A drone's front right arm plugs into this part by hand. All lengths are from its inner end. A clamp 26 mm long with a 24 mm bore holds that end, and an M3 screw at 13 mm, from below, sets its angle. A shell socket with a 27 mm hole ends at 86.5 mm and must be sealed from outside. The arm's flange seats at 110 mm. Its nose reaches in to 80 mm: 20.94 mm in diameter with an O-ring at 85 to 87 mm, and 21.94 mm from 94 mm out. Two 3 mm keys at 97 mm stand on top and 55 degrees anticlockwise from there, seen from the outer end; arms with other angles must not enter. A greased M30 x 1 aluminium nut, whose 30.8 mm mouth closes over an O-ring 28 x 1.5, draws the arm home. A 12 mm long connector, 20.9 mm across, is glued in behind the nose, with a groove for a 3 mm pin on top at 72 mm and leads through the middle. The rotor lifts 32 N, 395 mm from the craft's centre and 321 mm beyond the clamp, and bending must be small. 100 a year.

Bending stiffness sets the section. The moment at the clamp is 32 N x 321 mm = 10.3 N m, only about 19 MPa in the 24/21 mm shank, but flex here is magnified at the rotor. So outside the clamp the barrel grows at once to 26 mm, the most that slips through the shell's hole with some play, which nearly doubles its stiffness. I turn it from 7075 tube, strong enough for a 1.5 mm shank wall and a thread that is undone and tightened often.

A 32 mm ring at 88.5 mm leaves 2 mm to the shell for a foam gasket. Beyond it come a groove for the nut's O-ring and the M30 x 1 thread.

The bore is stepped. The O-ring seals in 21 mm, while the outer part is 22 mm, so the ring, 21.5 mm across, passes the slots with 0.25 mm to spare all round when the arm is held straight, and is squeezed only on a cone beyond. A tilted arm can still rub it on the slots, so their edges in the bore must be deburred. A ledge seats the connector and a pin hole clocks it. The two key slots are 3.1 mm wide and flare to 6 mm at the mouth, so that they find the keys.

The part in CadQuery (millimetres):

```python
"""Root stub. z runs out along the arm from the inner end, and -x is up in the craft.

BLOCK_FROM and the lengths named _AT and _END count from the craft's centre, 48 mm before the inner end.
"""

import math
import cadquery as cq

LEAD_IN = 0.5
BLOCK_FROM = 48
BLOCK_L = 26
STUB_D = 24
STUB_BARREL_D = 26
STUB_BORE = 21
STUB_FIT = 0.04
STUB_LEDGE = (18, 2)  # the connector's seat
STUB_RING_D, STUB_RING_AT, STUB_RING_L, STUB_END = 32, 136.5, 3.5, 158
NUT_THREAD = 30
NUT_THREAD_END = 151
NUT_RELIEF = (28.4, 2)
NOSE_D = 22
NOSE_L = 30
TIP_D, TIP_L, TIP_CONE = 21, 12.5, 1.5  # the nose's tip carries the O-ring clear over the key slots, and up a cone into its bore
KEY_HOLE = 2.97
KEY_SLOT = 3.1
KEY_SLOT_END = 143.2
KEY_MOUTH = 6
KEY_FLARE = 60
SOCKET_PIN_AT = 120
CODE_ANGLES = (55, 90, 125, 160)  # each arm's second key stands at its own angle from the first, so that it enters no other root
ARM_SOCKET_L = 12
CLOCK_HOLE = (BLOCK_L / 2, 0)


def stub_profile():
    """Radius and z of the root stub, from its inner end: the outside, and then the bore."""
    r, barrel, ring, end, c = (STUB_D - STUB_FIT) / 2, STUB_BARREL_D / 2, STUB_RING_AT - BLOCK_FROM, STUB_END - BLOCK_FROM, LEAD_IN
    neck, thread, pilot, seat = ring + STUB_RING_L, NUT_THREAD / 2, NUT_THREAD_END - BLOCK_FROM, end - NOSE_L - ARM_SOCKET_L
    root, relief, cone = NUT_RELIEF[0] / 2, neck + NUT_RELIEF[1], end - NOSE_L + TIP_L - 1
    bore, ledge, back = STUB_BORE / 2, STUB_LEDGE[0] / 2, seat - STUB_LEDGE[1]
    outside = [(r - c, 0), (r, c), (r, BLOCK_L), (barrel - 0.2, BLOCK_L), (barrel, BLOCK_L + 0.2), (barrel, ring), (STUB_RING_D / 2, ring), (STUB_RING_D / 2, neck),
               (root, neck), (root, relief), (thread, relief), (thread, pilot - thread + root), (root, pilot), (root, end - c), (root - c, end)]
    inside = [(NOSE_D / 2 + c, end), (NOSE_D / 2, end - 3 * c), (NOSE_D / 2, cone + TIP_CONE), (TIP_D / 2, cone), (TIP_D / 2, seat), (ledge, seat),
              (ledge, back), (bore, back - bore + ledge), (bore, 2 * c), (bore + c, 0)]
    return outside, inside


code = CODE_ANGLES[0]

end, floor, half = STUB_END - BLOCK_FROM, KEY_SLOT_END - BLOCK_FROM, KEY_SLOT / 2
throat = end - (KEY_MOUTH / 2 - half) / math.tan(math.radians(KEY_FLARE / 2))
slot = [(KEY_MOUTH / 2, end), (half, throat), (half, floor)]

outside, inside = stub_profile()
part = cq.Workplane("XZ").polyline(outside + inside).close().revolve(360, (0, 0, 0), (0, 1, 0))

# takes the clocking screw's tip
part = part.cut(cq.Workplane("YZ", origin=(0, 0, CLOCK_HOLE[0])).circle(KEY_SLOT / 2).extrude(STUB_D))

# for the pin that clocks the connector
part = part.cut(cq.Workplane("YZ", origin=(0, 0, SOCKET_PIN_AT - BLOCK_FROM)).circle(KEY_HOLE / 2).extrude(-STUB_D))

# flared key slots
key = cq.Workplane("YZ").polyline(slot + [(-y, z) for y, z in slot[::-1]]).close().extrude(-STUB_D)
for angle in (0, code):
    part = part.cut(key.rotate((0, 0, 0), (0, 0, 1), angle))

result = part
```
